This member joins the front and rear legs, 90 mm square and 1,570 mm apart, on the right side of a 740 kg greenhouse machine; it may be no wider than the legs. Measured from its mid-length, two fork pockets cross beneath it at ±435 mm, their tops 90 mm below its upper face, and on a forklift a quarter of the machine (1.8 kN) hangs on each leg's axis. A lift column stands on the upper face with 0.5 kN, held by two M6 bolts that come from above at 67 and 123 mm toward the rear, 15 mm inboard of the legs' centre line; we need 20 a year, for wet air with fertiliser.

The pockets and the column's foot are 90 mm apart in height, so a 90 mm square tube fills the gap and matches the legs. It is S235, sawn to 1,570 mm, welded in and powder coated with the frame.

Lifting bends it with 1.8 kN × 395 mm = 0.71 kN m. Against a section modulus of about 50 cm³ that is only 14 MPa, so strength doesn't set the wall. The column's bolts do: nobody can hold a nut inside a closed tube, and a 6 mm wall gives an M6 thread six turns.

Both threaded holes go through the upper wall only. They are drilled after welding, because weld shrinkage would move them. The sawn ends get a 0.3 mm edge break inside and out.

The part in OpenSCAD (millimetres):

```openscad
// Right lower rail.

$fn = 96;

WIDTH = 2200;
DEPTH = 1750;
TUBE = 90;
TUBE_R = 9;
TUBE_WALL = 6;  // takes M6 threads
LEG_X = (WIDTH - TUBE) / 2;
COLUMN_X = 965;
COLUMN_Y = 95;
END_BOLT = [-75, 28];
BOTH = [-1, 1];
EDGE_BREAK = 0.3;  // on the cut edges of pieces that are too long to tumble: by hand after saw and laser, in the program on the lathe
eps = 0.01;

// Hull of the child, placed at the four corner centres of a w x h section.
module corners(w, h, r) {
    hull()
        for (a = BOTH, b = BOTH)
            translate([a * (w / 2 - r), b * (h / 2 - r), 0])
                children();
}

// A sawn length of tube along z, its ends deburred inside and out.
module box_tube(w, h, wall, r, length) {
    inner_r = r - wall;
    difference() {
        corners(w, h, r) {
            union() {
                cylinder(h = length - 2 * EDGE_BREAK, r = r, center = true);
                cylinder(h = length, r = r - EDGE_BREAK, center = true);
            }
        }
        corners(w, h, r)
            cylinder(h = length + 2 * eps, r = inner_r, center = true);
        for (end = [0, 1])
            mirror([0, 0, end])
                translate([0, 0, length / 2 - EDGE_BREAK])
                    corners(w, h, r)
                        cylinder(h = EDGE_BREAK + eps, r1 = inner_r, r2 = inner_r + EDGE_BREAK + eps);
    }
}

// Threads are plain, at the major diameter.
module side_rail_holes() {
    for (a = BOTH)
        translate([COLUMN_X - END_BOLT[0] - LEG_X, COLUMN_Y + a * END_BOLT[1], TUBE / 2 - TUBE_WALL - eps])
            cylinder(h = TUBE_WALL + 2 * eps, d = 6);
}

difference() {
    rotate([90, 0, 0])
        box_tube(TUBE, TUBE, TUBE_WALL, TUBE_R, DEPTH - 2 * TUBE);
    side_rail_holes();
}
```
